Two of the four soft dampers that carry a drone's camera gimbal need a support standing out forward from an upright rib. From the rib's front face and the centreline, the dampers sit 13 mm ahead and 25 mm to each side; each snaps into a 5.5 mm hole in 1.5 mm sheet and spreads to 10.5 mm. The rib, of 1.5 mm glass-epoxy, offers two slots, 18 by 1.7 mm, 19 mm to each side, each with a 3.2 mm hole for an M3 × 8 screw from behind. A gimbal bracket 32 mm wide passes upright through the shelf's plane with its near face 20.6 mm ahead, and moves with the dampers, which give 2.3 N/mm each. A nut in the bracket, 10.5 mm to one side, reaches back to 18.2 mm from the rib; at rest it lies 2.6 mm short of the shelf, and landings drive it that way. Landings put about 25 N on the two dampers together; yearly need, 1,000.

This is a short cantilever, so the check is bending near its root. At the nut pockets, 2.8 mm out, the moment is 25 × 10.2 = 255 N mm. The sheet there is 61 − 2 × 7.2 = 46.6 mm wide and 1.5 mm thick, which gives about 15 MPa. At the rib's face only the tabs are left, 2 × (16.6 − 3.2) = 26.8 mm wide; if they took the whole 25 × 13 = 325 N mm, they would see about 32 MPa. Phenolic laminate bears about three times that, and it is routed flat.

Two 16.6 mm tabs enter the rib, and a nut pocket behind each takes the screw.

The 61 mm width leaves 2.75 mm of sheet outside the damper holes. The front edge is notched 38 mm wide at 16.7 mm from the rib. That gives the bracket's sheet 3.9 mm behind it and 3 mm at each side, and clears its nut by 1.5 mm. The nut sets the depth: a landing presses the dampers by 25 / (2 × 2.3) = 5.4 mm, which carries the nut into the notch. A notch at 19.1 mm would clear the bracket's sheet by 1.5 mm, but the nut reaches 0.9 mm behind that edge and would strike the shelf after 2.6 mm.

The outer corners and the notch's corners are rounded to 1.5 mm.

The model, in CadQuery:

```python
"""Rear shelf. The rib's front face lies at y = 108 and the centreline at x = 0; +y is forward."""

import cadquery as cq

T = 1.5  # every plate; the laminate comes within 0.15, the glass-epoxy within 0.075
RELIEF_R = 0.8  # least inside radius
TAB_SHORT = 1.4  # a tab is this much shorter than its round-ended slot, so that the thickest sheet clears at its corners
TAB_LEAD = 0.4
SCREWED_TAB = T - 0.15  # a tab under a screw's washer ends inside its slot, so that the washer clamps the slotted plate; the tab stops that plate from dishing further
LONG_SLOT = 18
M3_HOLE = 3.2
BRIDGE = 2  # from a plate's edge to the nut in its T-slot
POCKET_W, POCKET_L, T_SLOT_L = 5.6, 3.3, 7.2
DECK_SCREW_X = 19
REAR_Y, DECK_L, RIB_GAP = 1.5, 82, 20
MID_Y = REAR_Y + T + DECK_L
FRONT_Y = MID_Y + T + RIB_GAP
DAMPER_HOLE = 5.5
SHELF_W, DAMPER_X = 61, 25
REAR_DAMPER_Y, REAR_SHELF_TO, SHELF_NOTCH_W, SHELF_NOTCH_Y = 121, 129.8, 38, 124.7
SIDES = (-1, 1)


def both_sides(points):
    return [(side * x, y) for x, y in points for side in SIDES]


def corners_at(plate, points):
    return plate.edges("|Z").filter(
        lambda e: any(abs(e.Center().x - x) + abs(e.Center().y - y) < 0.01 for x, y in points)
    )


def tabs(plate, slot_length, places, depth=T):
    """Tabs with a lead-in, relieved at the root so that the shoulder seats."""
    half = (slot_length - TAB_SHORT) / 2
    reliefs = [(x + side * (half + RELIEF_R), y) for x, y in places for side in SIDES]
    plate = plate.pushPoints(reliefs).circle(RELIEF_R).cutBlind(T)
    tab = (
        cq.Workplane("XY")
        .polyline([(half, 0), (-half, 0), (-half, TAB_LEAD - depth), (TAB_LEAD - half, -depth), (half - TAB_LEAD, -depth), (half, TAB_LEAD - depth)])
        .close()
        .extrude(T)
    )
    for x, y in places:
        plate = plate.union(tab.translate((x, y, 0)))
    return plate


def t_slots(plate, places):
    """Ways for an M3 screw, each with a pocket that keeps its nut from turning."""
    pockets = (
        cq.Workplane("XY")
        .pushPoints([(x, y + BRIDGE + POCKET_L / 2) for x, y in places])
        .rect(POCKET_W, POCKET_L)
        .extrude(T)
        .edges("|Z")
        .fillet(RELIEF_R)
    )
    return (
        plate.pushPoints(places)
        .slot2D(2 * T_SLOT_L, M3_HOLE, 90)
        .cutBlind(T)
        .cut(pockets)
        .pushPoints([(x, y + BRIDGE + RELIEF_R) for x, y in places])
        .slot2D(POCKET_W + 2 * RELIEF_R, 2 * RELIEF_R)
        .cutBlind(T)
    )


root, notch = FRONT_Y + T, both_sides([(SHELF_NOTCH_W / 2, SHELF_NOTCH_Y)])
ends = both_sides([(DECK_SCREW_X, root)])

shelf = (
    cq.Workplane("XY")
    .box(SHELF_W, REAR_SHELF_TO - root, T, centered=(True, False, False))
    .translate((0, root, 0))
)
# room for the bracket and its nut, which landings drive through
shelf = shelf.cut(
    cq.Workplane("XY")
    .box(SHELF_NOTCH_W, SHELF_W, T, centered=(True, False, False))
    .translate((0, SHELF_NOTCH_Y, 0))
)
shelf = corners_at(shelf, [*notch, *both_sides([(SHELF_W / 2, REAR_SHELF_TO)])]).fillet(1.5)
shelf = tabs(shelf, LONG_SLOT, ends, SCREWED_TAB)
shelf = t_slots(shelf, ends)
shelf = shelf.pushPoints(both_sides([(DAMPER_X, REAR_DAMPER_Y)])).circle(DAMPER_HOLE / 2).cutBlind(T)

result = shelf
```
